Task: fix a lift carriage's steel bar to one run of a closed toothed belt, and carry the magnet that trips the end-of-stroke sensors.

Sizes are from the rail's centreline, depths from the bar's underside, lengths from the part's own middle.
- Belt: 5 mm pitch, round teeth, 15 mm wide, back 1.7 mm thick. The back lies 19.5 to 21.2 mm out, its teeth point outward, and it runs 3 to 18 mm deep. It cannot be opened, only pushed in sideways.
- Bar: 3.4 mm holes 13.2 mm out, 9 mm to either side of the middle.
- Rail: its side is 7.5 mm out. A ball block ends 20 mm from the middle.
- Sensors: side faces 30.5 mm out, 12 to 24 mm deep. Magnet: 6 × 3 mm.
- A fixed rubber buffer, 25 to 45 mm out, is 23.5 mm from the middle at the stroke's end; contact is wanted 6 mm later.
- Belt force: 125 N at peak. 100 a year.

The belt has to be gripped by its teeth, since friction on a smooth slot would not hold 125 N. Seven pockets at 5 mm pitch share the force at 18 N each. Seven pitches make the block 35 mm long, so its end meets the buffer 6 mm past the stroke, as asked, and clears the ball block by 2.5 mm.

Across, it fills 9 to 29 mm: 1.5 mm clear of the rail and 1.5 mm from the sensors' faces. The magnet sits flush in that outer face, 14 mm deep, where it passes the sensors.

The slot is 2 mm wide for the 1.7 mm back, and open on the side away from the bar. A lip of 0.55 mm at its mouth lets the belt snap in and keeps it there.

Tooth pockets, lip and magnet recess would take several milling set-ups. Powder-printed PA12 gives them in one piece, and is springy enough for the lip. Two 2.3 mm pilot holes take tapping screws through the bar.

CAD program (CadQuery, mm):

```python
"""Belt clamp. It ends midway between teeth. The belt is pushed sideways into its toothed slot, past a keeper lip."""

import math
import cadquery as cq

MAST_X = 293
SPINE_BACK = 6
LANE_Y = 36.5
TEETH = 20
BELT_PITCH = 5
BELT_W = 15
BELT_BACK = 1.7
BELT_LINE = 0.57
PULLEY_W = 19
PULLEY_OFF = 4
BLOCK_TOP = 24
CLAMP_TEETH = 7
CLAMP_Y = (9, 27)
CLAMP_SCREWS = (13.2, 18)
CLAMP_PLAY = 0.3
CLAMP_KEEPER = 0.55
MAGNET_UP = 5

MAST_FLOOR = MAST_X + SPINE_BACK
BAR_X = MAST_FLOOR + BLOCK_TOP
PITCH_R = TEETH * BELT_PITCH / (2 * math.pi)
PULLEY_R = PITCH_R - BELT_LINE
PULLEY_X = MAST_FLOOR + PULLEY_OFF
CLAMP_L = CLAMP_TEETH * BELT_PITCH

BELT_Y = (LANE_Y - PULLEY_R - BELT_BACK, LANE_Y - PULLEY_R)
BELT_X = PULLEY_X + (PULLEY_W - BELT_W) / 2
CLAMP_DEEP = BAR_X - BELT_X + 1
CLAMP_MAGNET = (-CLAMP_Y[1] - 2, 0, MAGNET_UP - CLAMP_DEEP)

body = cq.Workplane("XY", origin=(-CLAMP_Y[1] - 2, 0, -CLAMP_DEEP)).box(
    CLAMP_Y[1] + 2 - CLAMP_Y[0], CLAMP_L, CLAMP_DEEP, centered=(False, True, False)
)

slot = (
    cq.Workplane("XY", origin=(-sum(BELT_Y) / 2, 0, -CLAMP_DEEP))
    .rect(BELT_BACK + CLAMP_PLAY, CLAMP_L)
    .extrude(BELT_W + 1.2)
)
teeth = (
    cq.Workplane("XY", origin=(-BELT_Y[1] - 0.6, 0, -CLAMP_DEEP))
    .rarray(1, BELT_PITCH, 1, CLAMP_TEETH)
    .circle(1.5 + CLAMP_PLAY / 2)
    .extrude(BELT_W + 1.2)
)
keeper = (
    cq.Workplane("XZ", origin=(CLAMP_PLAY / 2 - BELT_Y[0], 0, -CLAMP_DEEP))
    .polyline([(0, 0), (0, 0.9), (-CLAMP_KEEPER, 0.9), (-CLAMP_KEEPER, 0.6)])
    .close()
    .extrude(CLAMP_L / 2, both=True)
)
body = body.cut(slot).cut(teeth).union(keeper)

result = (
    body.faces(">Z")
    .workplane(origin=(-CLAMP_SCREWS[0], 0, 0))
    .pushPoints([(0, -CLAMP_SCREWS[1] / 2), (0, CLAMP_SCREWS[1] / 2)])
    .hole(2.3, 11)
    .faces("<X")
    .workplane(origin=CLAMP_MAGNET)
    .hole(6.1, 3)
)
```
